One diagonal of a toy quadcopter needs propellers that turn clockwise seen from above: 60,000 a year. Each must lift 0.5 N at 4,500 rpm for 6 mN·m, and 0.72 N at 5,400 rpm.

Heights are z above the floor, in mm, in flight. The shaft is 1.99 across and ends at z 75.6. Over its top 5 mm it has a flat 0.6 from the axis. A 1.3 hole crosses it square to the flat at z 72.8, for a 1.2 × 5 screw with a 2.3 head. At rest the rotor drops 0.3 and must stand on the upper bearing's inner ring, 3 across, whose top is at z 67.3.

A motor hood reaches z 71 out to 16 from the axis, and the wire duct behind it z 70.8 out to 19. Guard posts stand at radius 86. The neighbouring rotor's axis is 170 away, with the same blades.

Blades will hit furniture and fingers. The motor can force 12 mN·m into a blocked one.

Big, slow blades lift with the least power. The neighbour allows a radius below 85 mm, so I take 81, which leaves 8 mm between blade circles and 5 mm to the guard posts.

PP suits knocks, as it bends where a stiffer plastic would chip. It is moulded in one piece, and edges 0.8 mm thick let the blades fill. The chord is widest, about 22 mm, near a third of the radius, and narrows to 11 mm at the tip. The blade angle falls from 19° near the hub to 8° at the tip, because the tip moves faster. In flight the blades clear the hood and the duct by more than 2 mm.

The bore is 2.04 mm with a matching flat, which carries the torque. Its floor stops on the shaft's end, and there the screw holes line up. The screw enters through the flat's side and bites the hub on both sides of the shaft, with its head on a seat cut half a millimetre into the hub.

The hub's foot narrows to 3 mm, so it touches only the bearing's inner ring.

The part in CadQuery (millimetres):

```python
"""Propeller CW."""

import math
import cadquery as cq

DRAFT = 1
HUB_PILOT_D = 0.95
TOWER_Z = 67.3
WASHER_D = 3
SHAFT_D = 2
SHAFT_Z = 43.6
SHAFT_L = 32
FLAT_Y, FLAT_L = -0.6, 5
END_PLAY = 0.3
HUB_D, HUB_Z, HUB_TOP_Z, HUB_SCREW_Z, HUB_SEAT = 6.6, TOWER_Z + END_PLAY, 79.7, 72.8, 2.3
HUB_RECESS_D, HUB_PIP_D = 4.2, 2
PROP_R, BLADE_LAND, BLADE_CAMBER = 81, 0.8, 0.045  # the edges are blunt enough to fill
BLADE = [(1, 2.5, 78.6, -2.5, 77.6, 2.2), (5.5, 3.6, 78.9, -2.8, 77.1, 2), (10, 5.1, 79.2, -5.8, 75.4, 1.8), (15, 6.4, 79.4, -11.4, 73.5, 1.5),
         (21, 7.5, 79.5, -13.8, 72.9, 1.3), (28, 8.1, 79.5, -13.4, 72.8, 1.3), (37, 8.3, 79.5, -12.3, 73.3, 1.2), (48, 8.1, 79.4, -10.8, 74.4, 1.2),
         (59, 7.4, 79.2, -9.1, 75.5, 1.1), (70, 6.5, 79, -7.4, 76.4, 1.1), (PROP_R, 5.4, 78.8, -5.7, 77.2, 1.1)]


def tan(degrees):
    return math.tan(math.radians(degrees))


def post(x, y, z_tip, z_root, d, draft=DRAFT):
    """A round boss or core pin, d across at its tip and wider toward its root."""
    length = abs(z_root - z_tip)
    cone = cq.Solid.makeCone(d / 2, d / 2 + length * tan(draft), length,
                             cq.Vector(x, y, z_tip), cq.Vector(0, 0, z_root - z_tip))
    return cq.Workplane(obj=cone)


def turned(profile):
    """A solid of revolution about the Z axis, from points (radius, z)."""
    return cq.Workplane("XZ").polyline(profile).close().revolve(360, (0, 0, 0), (0, 1, 0))


def camber_point(row, share):
    """A point of a blade section's middle line, from the trailing edge (0) to the leading edge (1)."""
    r, lead_y, lead_z, trail_y, trail_z, thick = row
    rise = 4 * BLADE_CAMBER * (lead_y - trail_y) * share * (1 - share)
    return cq.Vector(r, trail_y + (lead_y - trail_y) * share, trail_z + (lead_z - trail_z) * share + rise)


def blade_section(row):
    trail, middle, lead = (camber_point(row, share) for share in (0, 0.5, 1))
    land, bulge = cq.Vector(0, 0, BLADE_LAND / 2), cq.Vector(0, 0, row[5] / 2)
    return cq.Wire.assembleEdges([
        cq.Edge.makeThreePointArc(trail + land, middle + bulge, lead + land),
        cq.Edge.makeLine(lead + land, lead - land),
        cq.Edge.makeThreePointArc(lead - land, middle - bulge, trail - land),
        cq.Edge.makeLine(trail - land, trail + land),
    ])


def hub_screw_way():
    """Seat and pilot for the cross screw, which goes in from -y and bites on both sides of the shaft."""
    way = turned([(0, -3.6), (HUB_PILOT_D / 2, -3.6), (HUB_PILOT_D / 2, HUB_SEAT), (1.25, HUB_SEAT), (1.35, 5), (0, 5)])
    return way.rotate((0, 0, 0), (1, 0, 0), 90).translate((0, 0, HUB_SCREW_Z))


def make_propeller_ccw():
    # the tip's corners are rounded
    tip = (
        cq.Workplane("XY", origin=(0, 0, HUB_Z))
        .polyline([(PROP_R - 7, -7.6), (PROP_R - 0.1, -5.1), (PROP_R - 0.1, 4.9), (PROP_R - 7, 7.1)])
        .close()
        .extrude(20)
        .edges("|Z").edges(">X")
        .fillet(3)
    )
    trim = cq.Workplane("XY", origin=(PROP_R, 0, HUB_Z)).rect(12, 24).extrude(20).cut(tip)
    blade = cq.Workplane(obj=cq.Solid.makeLoft([blade_section(row) for row in BLADE])).cut(trim)

    # The bore has the shaft's flat, and its floor stops on the shaft's end where the screw's holes line up
    r, bore, floor = HUB_D / 2, SHAFT_D / 2 + 0.02, SHAFT_Z + SHAFT_L
    flat, ramp = FLAT_Y - 0.02, floor - FLAT_L + 0.2
    shaft_flat = (
        cq.Workplane("YZ")
        .polyline([(flat, floor), (-r, floor), (-r, ramp), (flat - 0.5, ramp), (flat, ramp + 0.7)])
        .close()
        .extrude(r, both=True)
    )
    socket = turned([(0, HUB_Z), (bore + 0.15, HUB_Z), (bore, HUB_Z + 0.3), (bore, floor), (0, floor)]).cut(shaft_flat)

    # At rest the hub's narrow foot stands on the upper bearing's inner ring
    hub = turned([(0, HUB_Z), (WASHER_D / 2, HUB_Z), (WASHER_D / 2 + 0.05, HUB_Z + 0.4), (2.7, HUB_Z + 1.4),
                  (2.9, HUB_TOP_Z - 4.6), (r, HUB_TOP_Z - 3.3), (r, HUB_TOP_Z - 0.4),
                  (r - 0.4, HUB_TOP_Z + 0.3), (0, HUB_TOP_Z + 0.3)])
    return (
        hub
        .union(blade)
        .union(blade.rotate((0, 0, 0), (0, 0, 1), 180))
        .cut(post(0, 0, HUB_TOP_Z - 1.6, HUB_TOP_Z + 1, HUB_RECESS_D, 5))
        .union(post(0, 0, HUB_TOP_Z + 0.3, HUB_TOP_Z - 1.8, HUB_PIP_D))
        .cut(socket)
        .cut(hub_screw_way())
    )


result = make_propeller_ccw().mirror("YZ")
```
